Wanted: the top of an outrunner motor's bell, joining the magnet ring to the shaft and seating the propeller. Heights in mm above the motor's mounting face.

- Shaft seat 6.04 mm in diameter, pressed in from below; its collar stops at 33.
- Propeller seat at 37, at least 18 mm across.
- Steel ring, outside 49, bore 46, its top edge at 33, bonded on.
- Fourteen magnets, 8.4 wide and 1.25 thick, bonded inside the ring at equal pitch. Their upper ends are at 30. They attract each other during bonding and must be held apart.
- The stator is 43 in diameter up to 29.8. Its windings reach up to 32.3 within a radius of 20, and give off 52 W that air must carry away.
- Torque 2 N m, 9,000 rpm.
- The outside lies flush with the steel ring.

1,600 a year.

The ring has to run true to the shaft at 9,000 rpm, so the bore and the ring's spigot are turned in one chucking, from 7075-T6 bar. The openings and the magnet comb are milled afterwards.

The spigot enters the ring with 0.04 mm on the diameter for adhesive. Its lower edge carries 14 teeth, 1.5 mm wide and high, which stand in the gaps between the magnets and set their pitch. Its 43.8 mm bore clears the stator by 0.4 mm all round.

Ten windows open about 650 mm² for cooling air. The spokes between them are nearly 3 mm wide. At a radius of 17 mm the torque is 2,000 / 17 = 118 N, or 12 N a spoke, so the cap can be thin: 1.8 mm at the rim, and 1.2 mm in five recesses between the star's points.

The hub stays 4 mm thick under a flat propeller seat 21 mm across. Five dimples, 0.6 mm deep, are milled into the seat.

The part in CadQuery (millimetres):

```python
"""Motor cap."""

import math
import cadquery as cq

GLUE_GAP = 0.04
POLES = 14
BELL_D, RING_Z = 49, (9, 33)
RING_BORE, SPIGOT_H, SPIGOT_BORE = 46, 3, 43.8
COMB_W, COMB_H = 1.5, 1.5  # teeth on the cap's spigot that space the magnets; the bonded rotor is balanced to G2.5 with putty
RIM_Z, CONE_Z, SEAT_Z, SEAT_D, RECESS_Z, STAR_POINTS = 34.8, 36.7, 37, 21, 34.2, 5
STAR_WINDOW, STAR_WINDOW_CORNER = [(11.2, -6), (23, 0), (11.2, 6)], 1.3
RIM_WINDOW, RIM_WINDOW_R = (14.8, 8.8, 1.2), 21.8  # apex, half the width, corner radius; outer radius
RECESS, RECESS_CORNER = [(12.6, 0), (22, -15), (28, -15), (28, 15), (22, 15)], 1.1
DIMPLE_R, DIMPLE_SIZE, DIMPLE_CORNER, DIMPLE_DEEP = 5.5, 1.8, 0.6, 0.6
SHAFT_D = 6


def pocket_plane(floor):
    """A workplane at the floor of a pocket."""
    return cq.Workplane("XY", origin=(0, 0, floor))


def cap_pockets():
    """One fifth of the cap's star: the window in a point, and the window, recess and grip dimple between two points."""
    under = RING_Z[1]
    star = pocket_plane(under).polyline(STAR_WINDOW).close().extrude(SEAT_Z - under).edges("|Z").fillet(STAR_WINDOW_CORNER)
    apex, half, corner = RIM_WINDOW
    end = math.sqrt(RIM_WINDOW_R**2 - half**2)
    window = (
        pocket_plane(under)
        .moveTo(end, half)
        .lineTo(apex, 0)
        .lineTo(end, -half)
        .threePointArc((RIM_WINDOW_R, 0), (end, half))
        .close()
        .extrude(SEAT_Z - under)
        .edges("|Z")
        .fillet(corner)
    )
    recess = pocket_plane(RECESS_Z).polyline(RECESS).close().extrude(SEAT_Z - RECESS_Z).edges("<X").fillet(RECESS_CORNER)
    dimple = (
        pocket_plane(SEAT_Z - DIMPLE_DEEP)
        .center(DIMPLE_R, 0)
        .polygon(3, 2 * DIMPLE_SIZE)
        .extrude(DIMPLE_DEEP)
        .edges("|Z")
        .fillet(DIMPLE_CORNER)
    )
    between = [shape.rotate((0, 0, 0), (0, 0, 1), 180 / STAR_POINTS) for shape in (window, recess, dimple)]
    return star, *between


under, spigot, bore = RING_Z[1], (RING_BORE - GLUE_GAP) / 2, SHAFT_D / 2
lip = under - SPIGOT_H - COMB_H
cap = (
    cq.Workplane("XZ")
    .polyline([
        (bore, under), (SPIGOT_BORE / 2, under), (SPIGOT_BORE / 2, lip), (spigot - 0.3, lip), (spigot, lip + 0.3),
        (spigot, under), (BELL_D / 2 - 0.2, under), (BELL_D / 2, under + 0.2),
        (BELL_D / 2, RIM_Z), (SEAT_D / 2 + 0.3, CONE_Z), (SEAT_D / 2, SEAT_Z), (bore, SEAT_Z),
    ])
    .close()
    .revolve(360, (0, 0, 0), (0, 1, 0))
)

# a pocket for the end of each magnet
teeth = (
    cq.Workplane("XY", origin=(0, 0, lip))
    .polarArray(spigot, 0, 360, POLES)
    .rect(RING_BORE - SPIGOT_BORE + 1, COMB_W)
    .extrude(COMB_H)
)
cap = cap.cut(cq.Workplane("XY", origin=(0, 0, lip)).circle(BELL_D / 2).extrude(COMB_H).cut(teeth))

for pocket in cap_pockets():
    for i in range(STAR_POINTS):
        cap = cap.cut(pocket.rotate((0, 0, 0), (0, 0, 1), i * 360 / STAR_POINTS))

result = cap
```
